This is the belly of a 125 kg tracked robot. It closes the hull from below and slides over rocks that pass between the tracks.

x counts from midway between the axles, y from the middle, z from the floor.

- Two side plates, at |y| = 130 to 142, have their lower edge at z = 70.5. It turns up at x = -280.5 with a radius of 27.5. Ahead of x = 196 it stands out 2.5 mm further, to z = 68, and turns up at x = 244 with a radius of 52.
- Their lower edges have M4 threads at y = ±136, x = -240, -140, -40, 60 and 160.
- Round bosses of radius 64 at x = 194, z = 140 fill |y| = 130 to 142 in front. Leave 2 mm for a seal beside them and beside the edge that stands out.
- The covers above end at z = 122, with a 2 mm seal gap below them. Their inner faces lie at x = 241.5 and -280.5.
- Inside, two flipper actuators come down to z = 71.4, at x = 135, y = -53 to -15, and at x = -135, y = 15 to 53. The gear housings beside the plates come down to z = 71.
- Nothing may hang below z = 60.
- Worst load: the whole weight, 1.23 kN, on a rock in mid-span.
- Wet, gritty ground; 20 a year.

The rock sets the thickness. Between the plates the sheet spans 260 mm, so 1.23 kN in the middle gives 80 N m. Spread over a strip as wide as the span, that is about 29 MPa in 8 mm sheet. But a rock presses on a small spot: where it touches over 20 mm, the plate formula gives about 43 MPa; 5052-H32 yields near 190. Sheet of 4 mm would see 175 MPa: that just holds the resting weight, with little over for a blow or a sharper rock. Sheet of 2.5 mm would see 445 MPa and stay dented.

Stiffness asks for more than strength does. The flipper actuators hang only 0.9 mm above the sheet. The same load would bend 4 mm sheet up by about 3.4 mm, and 6 mm by 1.0 mm, so the rock would press on them. Sheet of 8 mm bends about 0.42 mm; a blow of twice the weight would bend it 0.84 mm, and still just clear them. The thickness lies outside the plates' edges, and leaves the underside above z = 60. The tub weighs 3.6 kg, twice as much as one of 4 mm.

One laser-cut blank is rolled up at the bow, to an outer radius of 57.5 mm, and bent up at the tail to 35.5 mm. This follows the plates' edges and leaves no seam underneath. The underside lies at z = 62.5 and the top edge at z = 120.

The tub is 284 mm wide, but only 256 mm ahead of x = 194, where it passes between the bosses with the gap for their seals. The two shoulders that this leaves would stand 5.5 mm below the plates' edges ahead of them and catch on rocks, so their last 16.5 mm slope up to those edges. Ten M4 x 16 screws reach 8 mm into the plates. They are countersunk, so no head catches when the robot slides.

The model, in CadQuery:

```python
"""Tub."""

import cadquery as cq

CLEAR = {4: 4.5}
CONE = 2.24  # head of a countersunk screw over its thread, ISO 10642
HULL_FRONT, HULL_REAR, HULL_FLOOR = 244, -283, 68
BOW_R, TAIL_R, SKIN = 52, 30, 2.5
TUB = 8  # the tub is a skid, and stands out from the hull's outline by what it has over the skin
SEAL_GAP = 2
SIDE_IN, SIDE_OUT = 130, 142
SEAM_Z = 120
TUB_SCREWS = (-240, -140, -40, 60, 160)
AXLE_X = 194

TUB_FLOOR = HULL_FLOOR + SKIN - TUB


def hull(inset):
    """The hull below the seam, over the full width."""
    front, rear, floor = HULL_FRONT - inset, HULL_REAR + inset, HULL_FLOOR + inset
    bow, tail = BOW_R - inset, TAIL_R - inset
    return (
        cq.Workplane("XZ")
        .moveTo(rear, SEAM_Z)
        .lineTo(rear, floor + tail)
        .tangentArcPoint((rear + tail, floor), relative=False)
        .lineTo(front - bow, floor)
        .tangentArcPoint((front, SEAM_Z), relative=False)
        .close()
        .extrude(SIDE_OUT, both=True)
    )


def make_tub():
    """Its screws are sunk, so that it slides over what it meets."""
    tub = hull(SKIN - TUB).cut(hull(SKIN))

    # Where the skin passes between the side plates' bosses;
    # the shoulders slope up to the side plates' edges, one in three
    inner = SIDE_IN - SEAL_GAP
    bow_zone = (
        cq.Workplane("XZ", origin=(0, -inner, 0))
        .polyline([
            (AXLE_X - 3 * TUB, HULL_FLOOR - TUB),
            (2 * HULL_FRONT, HULL_FLOOR - TUB),
            (2 * HULL_FRONT, SEAM_Z),
            (AXLE_X, SEAM_Z),
            (AXLE_X, HULL_FLOOR),
        ])
        .close()
        .extrude(SIDE_OUT - inner)
    )
    tub = tub.cut(bow_zone).cut(bow_zone.mirror("XZ"))

    return (
        tub.faces("<Z")
        .workplane(origin=(0, 0, TUB_FLOOR))
        .pushPoints([(x, way * (SIDE_IN + SIDE_OUT) / 2) for x in TUB_SCREWS for way in (1, -1)])
        .cskHole(CLEAR[4], CONE * 4, 90)
    )


result = make_tub()
```
